Between a robot's tool flange and its gripper plate we need a distance piece. Round it hangs a loop of hoses and leads that lets the tool turn. The loop keeps outside a radius of 91 mm and sinks to 81 mm below the flange, so the plate must lie lower.

The flange follows ISO 9409-1-125-6-M10: a recess 80 H7, 6 deep, six M10 on a 125 mm circle from 0°, and a 10 mm pin at 30°. The six screws come from under the 12 mm gripper plate. That plate also has 10 mm pin holes at 90° and 270° and 9 mm holes at 150° and 330° on the same circle; it must keep its place when the gripper is off the robot. Hand and load weigh 134 kg, and the tool axis turns with up to 680 N m. 300 a year.

All interfaces lie on one axis, so this is a turned piece: 170 mm across, 6 mm inside the hose loop, and 83 mm long, which keeps the loop 2 mm off the plate.

A 5 mm spigot of 79.98 mm centres it in the flange's recess without touching bottom. The six M10 screws pass right through, so gripper plate, adapter and flange are clamped as one stack. The 680 N m is 1.8 kN at each screw, which friction carries; the pin only sets the angle.

Below, two reamed holes take pins for the plate, and two M8 threads, 16 mm deep, hold it on when the gripper lies on the bench.

Aluminium 6061-T6 saves weight at the end of the arm, and a 64 mm bore takes out another 0.8 kg. It is anodised, with the fits and threads masked.

The part in CadQuery (millimetres):

```python
"""Hand adapter."""

import cadquery as cq

SLIP = 0.02  # off a shaft that is pushed into its seat

ADAPTER_H = 83
SPIGOT_D, SPIGOT_H = 80 - SLIP, 5
OUTER_D, BORE_D = 170, 64
EDGE = 1
BOLT_CIRCLE = 125


def stepped(seats, d, depth, core, core_depth):
    """A finished hole with its longer pilot drill below, at each of the seats."""
    return seats.circle(d / 2).extrude(depth).union(seats.circle(core / 2).extrude(core_depth))


# turned blank, with its chamfers
blank = (
    cq.Workplane("XZ")
    .polyline([
        (OUTER_D / 2 - EDGE, -ADAPTER_H),
        (OUTER_D / 2, -ADAPTER_H + EDGE),
        (OUTER_D / 2, -EDGE),
        (OUTER_D / 2 - EDGE, 0),
        (SPIGOT_D / 2, 0),
        (SPIGOT_D / 2, SPIGOT_H - EDGE),
        (SPIGOT_D / 2 - EDGE, SPIGOT_H),
        (BORE_D / 2 + EDGE, SPIGOT_H),
        (BORE_D / 2, SPIGOT_H - EDGE),
        (BORE_D / 2, -ADAPTER_H + EDGE),
        (BORE_D / 2 + EDGE, -ADAPTER_H),
    ])
    .close()
    .revolve(360, (0, 0), (0, 1))
)

top = cq.Workplane("XY")
bottom = cq.Workplane("XY", origin=(0, 0, -ADAPTER_H))

# M10 clearance
tool_screws = top.polarArray(BOLT_CIRCLE / 2, 0, 360, 6).circle(11 / 2).extrude(-ADAPTER_H)
# reamed 10, drilled 9.7
tool_pin = stepped(cq.Workplane("XY").polarArray(BOLT_CIRCLE / 2, 30, 360, 1), 10, -12, 9.7, -13)
# they locate the hand plate, and keep the adapter on it
adapter_pins = stepped(bottom.polarArray(BOLT_CIRCLE / 2, 90, 360, 2), 10, 10, 9.7, 11)
# M8, drilled 6.8
adapter_screws = stepped(
    cq.Workplane("XY", origin=(0, 0, -ADAPTER_H)).polarArray(BOLT_CIRCLE / 2, 150, 360, 2),
    8, 16, 6.8, 18.5,
)

result = blank.cut(tool_screws).cut(tool_pin).cut(adapter_pins).cut(adapter_screws)
```
